White strips mark the long edges of a low, dark transporter so that people see it under its load; this one covers the part over the last wheel. Lengths are from the seam with the middle strip and heights from the deck's underside. The middle strip ends at -2 mm and the next one begins at 1,193 mm. The deck's edge is 25 mm high and has M6 threads at 50, 385, 430, 750 and 1,080 mm, 11 mm up. The side wall below, flush with the deck, has two more at 800 and 1,130 mm, 27 mm down. Between 200 and 740 mm a wheel opening reaches up to the deck. The same piece should serve both ends of each side. 24 a year; indoor use, with occasional knocks.

Seen from the side, left and right ends are mirror images. A flat strip with plain through holes can be turned over, so one piece serves all four places. Countersinks would spoil that, so the screws have button heads in 6.6 mm holes.

The strip is 1,183 mm long, which leaves a few millimetres at both seams. It is 65 mm high: 22 mm on the deck's edge and 43 below it, a band that reads well from a distance and also hides the top of the wheel opening. Five screws hold it to the deck; the other two catch the lower edge where there is a wall behind it.

I use 5052 aluminium, 5 mm thick, laser cut and powder coated white. It doesn't rust where a knock chips the paint, and it stays straight across the opening. Corners of radius 8, and edges deburred on both faces before coating, leave nothing sharp at knee height.

The model, in FreeCAD:

```python
"""End strip. x runs from the vehicle's middle, with the seam to the middle strip at 1690; y is the height from the floor,
with the deck's underside at 420. The face against the deck is z = 0, or z = 5 where the strip is turned over."""

import FreeCAD as App
import Part
from FreeCAD import Vector

CLEARANCE = {4: 4.5, 5: 5.5, 6: 6.6, 8: 9, 10: 11, 12: 13.5, 16: 17.5, 20: 22, 24: 26, 30: 33}  # ISO 273 medium
BAY_Y = 2885  # seam between deck and bay
STRIP_T = 5
STRIP_Z = (377, 442)
STRIP_SEAM = 1690
STRIP_HIGH = 431
STRIP_LOW = 393
END_STRIP_SCREWS = [*((u, STRIP_HIGH) for u in (1740, 2075, 2120, 2440, 2770)), (2490, STRIP_LOW), (2820, STRIP_LOW)]


def clearance(size, x, y):
    return Part.makeCylinder(CLEARANCE[size] / 2, STRIP_T + 2, Vector(x, y, -1))


start = STRIP_SEAM
end = BAY_Y - 8
heights = STRIP_Z
screws = END_STRIP_SCREWS

strip = Part.makeBox(end - start - 4, heights[1] - heights[0], STRIP_T, Vector(start + 2, heights[0], 0))
corners = [e for e in strip.Edges if abs(e.CenterOfMass.z - STRIP_T / 2) < 1e-6]
strip = strip.makeFillet(8, corners)
strip = strip.cut([clearance(6, x, y) for x, y in screws])

result = strip
Part.show(result)
```
